- Closes the lower end of a welded compressor capsule and forms its oil sump.
- Datum: the joint with the shell, on the capsule's axis.
- Shell above: 152.4 outside, 146 bore, welded all round. The cap must centre itself there.
- Foot plate below: flat, welded to the cap round a 50 mm hole on the axis.
- The pump shaft's end hangs 14 mm below the joint and draws oil there; leave at least 8 mm under it.
- Room: 40 mm below the joint.
- Pressure inside: 26 bar at relief; no yielding at 39 bar.
- Oil and helium inside, up to 110 °C.
- 150 a year; no press tools.

Pressure decides the shape. A flat disc of 6.35 mm across the 146 mm bore, even clamped at its rim, would see 0.75 × 3.9 × 73² / 6.35² = 387 MPa at 39 bar, above the 355 MPa of P355. So the cap is dished and spun from 6.35 mm plate, which needs only a former.

A 72 mm flat remains in the middle, to seat the foot round its 50 mm hole. Were its rim clamped, that flat would see 0.75 × 3.9 × 36² / 6.35² = 94 MPa. The shallow dish round it bends too, so it sees more, and this sum does not clear it. A proof test at 39 bar must show that neither the flat nor the curved part, which has a 20 mm knuckle, yields.

The cap is 32 mm deep to the joint. Less its wall, that leaves 11.6 mm under the shaft for oil to flow in.

A turned spigot, 145.9 mm across and 3 mm high, enters the shell with 0.05 mm a side. It centres the cap and backs the weld.

The model, in CadQuery:

```python
"""Bottom cap. Its underside lies on z = 0, and the joint with the shell on z = 32."""

import math
import cadquery as cq

SPIGOT_H = 3  # centres the end of a vessel in its shell, and backs the weld
SHELL_D = 152.4
SHELL_BORE = 146

d = SHELL_D
t = 6.35
flat = 72 / 2
knuckle = 20
h = 32
spigot = SHELL_BORE - 0.1
slope = 30


def polar(r, angle):
    return r * math.cos(math.radians(angle)), r * math.sin(math.radians(angle))


def on_arc(centre, radius, angle):
    x, z = polar(radius, angle)
    return centre[0] + x, centre[1] + z


# Crown and knuckle on the outside of the dished end
cos, sin = polar(1, slope)
r, rim = d / 2, h + SPIGOT_H
crown = (r - flat - knuckle * (1 - sin)) / sin
knuckle_z = crown - (crown - knuckle) * cos
crown_centre = (flat, crown)
knuckle_centre = (r - knuckle, knuckle_z)

crown_mid = -90 + slope / 2
joint = slope - 90
knuckle_mid = joint / 2

result = (
    cq.Workplane("XZ")
    .moveTo(0, 0)
    .lineTo(flat, 0)
    .threePointArc(on_arc(crown_centre, crown, crown_mid), on_arc(crown_centre, crown, joint))
    .threePointArc(on_arc(knuckle_centre, knuckle, knuckle_mid), (r, knuckle_z))
    .lineTo(r, h)
    .lineTo(spigot / 2, h)
    .lineTo(spigot / 2, rim - 0.5)
    .lineTo(spigot / 2 - 0.5, rim)
    .lineTo(r - t, rim)
    .lineTo(r - t, knuckle_z)
    .threePointArc(on_arc(knuckle_centre, knuckle - t, knuckle_mid), on_arc(knuckle_centre, knuckle - t, joint))
    .threePointArc(on_arc(crown_centre, crown - t, crown_mid), (flat, t))
    .lineTo(0, t)
    .close()
    .revolve(360, (0, 0, 0), (0, 1, 0))
)
```
